Please design the cover of a toy robot's driving base, 100,000 a year. It closes the tub, guards the wheels and carries the upper body, 0.57 kg.

Datum: floor under the axle's middle; −y is forward, z up, mm.
- Tub: rim at z 59.5, dipping at the nose from x ±23 to z 50 at x ±15.4. Six screw wells open upward at z 54, 5.65 wide: (±20.5, −36.5), (±10, 30.5), (±18.5, 53).
- Wheels: 70 across, axle at z 35, x 42 to 60.
- Left gearbox: top at z 57, x 22.4 to 35, y 2 to 31; it pushes up with up to 11 N. The right one is turned half round.
- Torso: floor at z 70, screwed from below at (±19, 35) and (±19, 44). Its slot, 16.5 wide, starts at y 35.5; ten leads pass there.
- Blaster dock: stands at z 64, screwed from below at (0, −21) and (0, −12.5). Inner walls at x ±8.1; leads drop at y −29 to −25.

Indoor use, drops from 850 mm.

One piece has to close the tub, hold two gearboxes down and locate two assemblies above. I mould it in ABS, drawn upward, with 1.8 mm walls. The mudguards flow out of the deck, so they need no joints. Their outer lip lies 40.2 mm from the axle, 5 mm outside the tread.

Six bosses of 5.5 mm hang down to z 53.2 and enter the tub's wells by 0.8 mm, so they centre the two shells as well as take the screws. Two notched ribs stand over each gearbox, at y 6 and 20 on the left and turned half round on the right. They bear on its top and keep it from moving inward.

A collar 2.4 mm high surrounds the 13.2 × 15 mm lead opening. It fits the torso's slot and locates the torso before its screws go in. Two low ribs, with outer faces at x ±7.95, do the same inside the dock. All screws to torso and dock pass through plain 2.5 mm holes from below.

The model, in FreeCAD:

```python
"""Deck."""

import math
import FreeCAD as App
import Part
from FreeCAD import Vector

WALL = 1.8
DRAFT, PIN_DRAFT = 1.2, 0.6
PLAY = 0.15  # between mouldings that are fixed to each other
SCREW = dict(d=2.6, long=8, head=4.9, high=2.1, pilot=2.05, clear=2.9, boss=5.5, well=5.6)
SMALL_SCREW = dict(d=2.2, long=6.5, head=4.2, high=1.8, pilot=1.7, clear=2.5, boss=4.4, well=4.9)
SPIGOT = 0.8  # each boss enters its well by this
WHEEL_R = 35
CASE_OUTLINE = [(-15, -19), (22, -19), (31, -8), (31, 22), (2, 22), (-15, 8)]
LID_X = 22.4
CASE_X = 35
SEAM_Z = 59.5
DECK_Z = 64
SEAT_Z = 70
TUB_X = 39.5
BEAK = [(0, -56.6, 50), (15.4, -55, 50), (23, -50, SEAM_Z)]
THROAT, CHEEK_TOP, CHEEK_LOW = (0, -45.5, 33), (30, -43.8, 44), (20, -43.5, 33)
WING = [(42, -46, SEAM_Z), (59, -34.3, SEAM_Z), (TUB_X, -38, 49)]
RUMP_X = 26
RUMP_Y = 66
SEAT_Y = 25
FENDER_ARC, FENDER_LIP = [(38, 53.2), (51, 50.2), (60, 42)], 40.2
BASE_SCREWS = [(20.5, -36.5), (10, 30.5), (18.5, 53)]
BASE_JOINT_Z = 54
HIP_SCREWS, HIP_RIB_X, WAIST_HOLE = (35, 44), 19, (6.6, 37, 52)  # half width, front and rear
WAIST_COLLAR, DOCK_PILOT = (1.4, 2.4), (1.4, 1.6)  # wall and height of what locates torso and dock on the deck
SEAM_Y = 56
PEDESTAL_X = 9.6
DOCK_SCREWS = (-21, -12.5)
STEP_X = 9.7
STEP_Y = -39.5
PEDESTAL_Y = (-30.2, -6.8)


def tan(angle):
    return math.tan(math.radians(angle))


DECK = ("Z", SEAM_Z, 1)


def spot(axis, at, along):
    return Vector(*{"X": (along, *at), "Y": (at[0], along, at[1]), "Z": (*at, along)}[axis])


def level(half, height):
    return half[1] + half[2] * height


def whole(outline):
    """A symmetric outline from its left half."""
    return [*outline, *((-u, v) for u, v in reversed(outline) if u)]


def pairs(places):
    return [(way * u, v) for u, v in places for way in (1, -1)]


def square(u0, u1, v0, v1):
    return [(u0, v0), (u1, v0), (u1, v1), (u0, v1)]


def normals(outline):
    """The outward normal of the edge that leaves each corner."""
    edges = list(zip(outline, [*outline[1:], outline[0]]))
    way = math.copysign(1, sum(a[0] * b[1] - a[1] * b[0] for a, b in edges))
    return [(way * (b[1] - a[1]) / math.dist(a, b), way * (a[0] - b[0]) / math.dist(a, b)) for a, b in edges]


def grown(outline, by):
    out = normals(outline)
    mitres = [(a[0] + b[0], a[1] + b[1], 1 + a[0] * b[0] + a[1] * b[1]) for a, b in zip([out[-1], *out], out)]
    return [(u + by * du / k, v + by * dv / k) for (u, v), (du, dv, k) in zip(outline, mitres)]


def pad(axis, outline, start, end, draft=DRAFT):
    """An outline extruded along an axis; it narrows by the draft, or widens if that is negative."""
    near = [spot(axis, p, start) for p in outline]
    far = [spot(axis, p, end) for p in grown(outline, -abs(end - start) * tan(draft))]
    rings = [near, far, *([near[k - 1], near[k], far[k], far[k - 1]] for k in range(len(near)))]
    return Part.makeSolid(Part.makeShell([Part.Face(Part.makePolygon([*ring, ring[0]])) for ring in rings]))


def post(axis, at, d, start, end, draft=0.0):
    """A round boss or hole along an axis, d across at its start."""
    base, way, long = spot(axis, at, start), spot(axis, (0, 0), end - start), abs(end - start)
    if draft:
        return Part.makeCone(d / 2, d / 2 - long * tan(draft), long, base, way)
    return Part.makeCylinder(d / 2, long, base, way)


def block(x0, x1, y0, y1, z0, z1):
    return Part.makeBox(x1 - x0, y1 - y0, z1 - z0, Vector(x0, y0, z0))


def joined(solids):
    return solids[0].fuse(solids[1:]).removeSplitter()


def faceted(half, wall, front=(), side=(), plan=(), facets=(), twin=False):
    """The convex body within three outlines and some slanted facets, drafted from its parting plane. With wall: the room inside it."""
    pull, faces = spot(half[0], (0, 0), half[2]), []
    for axis, outline in (("Y", front), ("X", side), ("Z", plan)):
        outline = whole(outline) if twin and axis != "X" and outline else outline
        faces += [(spot(axis, p, 0), spot(axis, n, 0)) for p, n in zip(outline, normals(outline) if outline else ())]
    for a, b, c in facets:
        a, b, c = Vector(*a), Vector(*b), Vector(*c)
        normal = (b - a).cross(c - a).normalize()
        faces += [(Vector(way * a.x, a.y, a.z), Vector(way * normal.x, normal.y, normal.z)) for way in ((1, -1) if twin else (1,))]
    solid = Part.makeBox(600, 600, 600, Vector(-300, -300, -200))
    parting = spot(half[0], (0, 0), half[1])
    for origin, normal in faces:
        if abs(normal.dot(pull)) < 0.01:
            height = (origin - parting).dot(pull)
            origin, normal = origin - pull * height, (normal + pull * tan(DRAFT)).normalize()
        solid = trimmed(solid, origin - normal * wall, normal)
    return trimmed(solid, parting - pull * (1 if wall else 0), pull * -1)


def trimmed(solid, origin, normal):
    """The solid without what lies beyond a plane."""
    if max((v.Point - origin).dot(normal) for v in solid.Vertexes) < 1e-4:
        return solid
    return solid.cut(Part.makeCylinder(1000, 1000, origin, normal))


def column(half, at, d, start, within):
    """A drafted post from a height over the parting plane to the shell's wall."""
    room = within.fuse(post(half[0], at, d + 2, level(half, start - 1), level(half, 1)))
    return post(half[0], at, d, level(half, start), level(half, 60), -PIN_DRAFT).common(room)


def boss(half, at, within, screw=SCREW, start=-SPIGOT, deep=40):
    pilot = post(half[0], at, screw["pilot"], level(half, start), level(half, start + deep), PIN_DRAFT)
    return column(half, at, screw["boss"], start, within).cut(pilot)


def beak(wall):
    under = (BEAK[0], THROAT, BEAK[1])
    return faceted(
        ("Z", 0, 1),
        wall,
        side=[(-70, 31), (-30, 31.7), (-29, 63), (-70, 64)],
        plan=[(0, -70), (37, -70), (37, 0), (0, 0)],
        facets=[BEAK, under, (BEAK[1], CHEEK_TOP, BEAK[2]), (BEAK[1], CHEEK_LOW, CHEEK_TOP)],
        twin=True,
    )


def beak_seam():
    """The deck's tongue, which reaches down to the beak."""
    return pad("Y", whole([(0, BEAK[0][2]), (BEAK[1][0], BEAK[1][2]), (BEAK[2][0], SEAM_Z), (BEAK[2][0], 70), (0, 70)]), -70, -40, 0)


def cradle_notch(floor, mouth):
    """Where a rib takes a gearbox, with a lead-in on both sides."""
    way, inner, outer = math.copysign(1, mouth - floor), LID_X - PLAY, CASE_X + PLAY
    return pad("Y", [(inner, floor), (outer, floor), (outer, mouth - way * 1.5), (outer + 1.6, mouth + way * 0.9), (inner - 1.6, mouth + way * 0.9), (inner, mouth - way * 1.5)], -50, 50, 0)


def fender(wall):
    """The left mudguard as a solid; with wall, the room of the wheel under it."""
    arc = [(x, r - wall * (1 + 0.2 * k)) for k, (x, r) in enumerate(FENDER_ARC)]
    ends = [(60, 0), (38, 0)]
    if wall:
        arc[2] = (FENDER_LIP, 59.2)[::-1]
        ends = [(70, FENDER_LIP), (70, 0), (38, 0)]
    points = [Vector(x, 0, WHEEL_R - r) for x, r in arc + ends]
    profile = Part.Wire([Part.Arc(*points[:3]).toShape(), *Part.makePolygon([*points[2:], points[0]]).Edges])
    dome = Part.Face(profile).revolve(Vector(0, 0, WHEEL_R), Vector(1, 0, 0), 360)
    inside = pad("Z", square(38.8 + wall, 90, -70, 70), SEAM_Z - (1 if wall else 0), 100)
    return dome.common(inside)


def mirrored(shape):
    return shape.mirror(Vector(0, 0, 0), Vector(1, 0, 0))


def deck_bodies(wall):
    edge = (WING[0][0], WING[0][1] + 2, DECK_Z)
    sides = [(0, -70), (41, -70), (41, 38), (0, 38)]
    stubs = [faceted(DECK, wall, side=[(-40, 50), (-33, 50), (-33, 71.5), (-35, 74), (-38, 74), (-40, 71.5)], front=square(way * 34.5, way * 41, 50, 80)) for way in (1, -1)]
    return [
        faceted(DECK, wall, side=square(-70, 60, 40, DECK_Z), plan=sides, facets=[BEAK, (BEAK[2], WING[0], edge)], twin=True),
        faceted(DECK, wall, front=[(0, 40), (RUMP_X, 40), (RUMP_X, 80), (0, 80)], side=[(SEAT_Y, 40), (RUMP_Y, 40), (RUMP_Y, floor_z(RUMP_Y)), (SEAT_Y, floor_z(SEAT_Y))], twin=True),
        faceted(DECK, wall, front=[(0, 40), (STEP_X, 40), (STEP_X, 80), (0, 80)], side=[(STEP_Y + 1.6, 40), (-30.5, 40), (-30.5, 72), (STEP_Y + 1.6, 73)], twin=True),
        *stubs,
    ]


def floor_z(y):
    """The height of the torso's drafted floor."""
    return SEAT_Z + (SEAM_Y - y) * tan(DRAFT)


skin, room, within = (joined(deck_bodies(wall)) for wall in (0, WALL, WALL / 2))
deck = skin.fuse([fender(0), mirrored(fender(0))])
tongue = beak(0).cut(faceted(("Z", 0, 1), WALL, facets=[BEAK], twin=True))
deck = deck.fuse(tongue.common(beak_seam()).common(block(-30, 30, -70, -40, 40, SEAM_Z))).removeSplitter()
for k in range(3):  # steps up the front of the raised block ahead of the dock's foot
    deck = deck.fuse(pad("Z", square(-STEP_X + 0.3, STEP_X - 0.3, STEP_Y + 0.5 * k, STEP_Y + 3), DECK_Z - 1, DECK_Z + 2 * (k + 1)))
deck = deck.removeSplitter()
deck = deck.cut([room.common(block(-38.9, 38.9, -70, 70, 50, 90)), fender(WALL), mirrored(fender(WALL))])
deck = deck.fuse([boss(DECK, at, within, start=BASE_JOINT_Z - SEAM_Z - SPIGOT) for at in pairs(BASE_SCREWS)])
for turn in (0, 180):  # holds a gearbox down
    top = WHEEL_R + CASE_OUTLINE[3][1]
    ribs = [pad("Z", square(19.5, 33, y - 0.7, y + 0.7), DECK_Z - 1, top - 3, 0.6).cut(cradle_notch(top, top - 3)) for y in (6, 20)]
    deck = deck.fuse([rib.rotated(Vector(0, 0, 0), Vector(0, 0, 1), turn) for rib in ribs])
hips = pairs([(HIP_RIB_X, y) for y in HIP_SCREWS])
deck = deck.fuse([post("Z", at, 6, SEAT_Z - WALL, SEAT_Z - 1, -DRAFT) for at in hips]).removeSplitter()
deck = deck.cut([post("Z", at, SMALL_SCREW["clear"], SEAM_Z, 80) for at in hips + [(0, y) for y in DOCK_SCREWS]])
waist, (wall, high), inside = square(-WAIST_HOLE[0], WAIST_HOLE[0], *WAIST_HOLE[1:]), DOCK_PILOT, PEDESTAL_X - 1.5 - PLAY
deck = deck.fuse(pad("Z", grown(waist, WAIST_COLLAR[0]), SEAT_Z - 0.5, SEAT_Z + WAIST_COLLAR[1], 8))  # pilots the torso
deck = deck.fuse([pad("Z", square(way * (inside - wall), way * inside, DOCK_SCREWS[0], PEDESTAL_Y[1] - 1.5 - PLAY), DECK_Z, DECK_Z + high, 8) for way in (1, -1)])  # pilot the dock
deck = deck.cut([pad("Z", waist, SEAM_Z, 80, 0.6), block(-6.1, 6.1, -29.6, -24.2, SEAM_Z, DECK_Z + 1)])  # the plugs and the dock's contacts pass here

result = deck.removeSplitter()
Part.show(result)
```
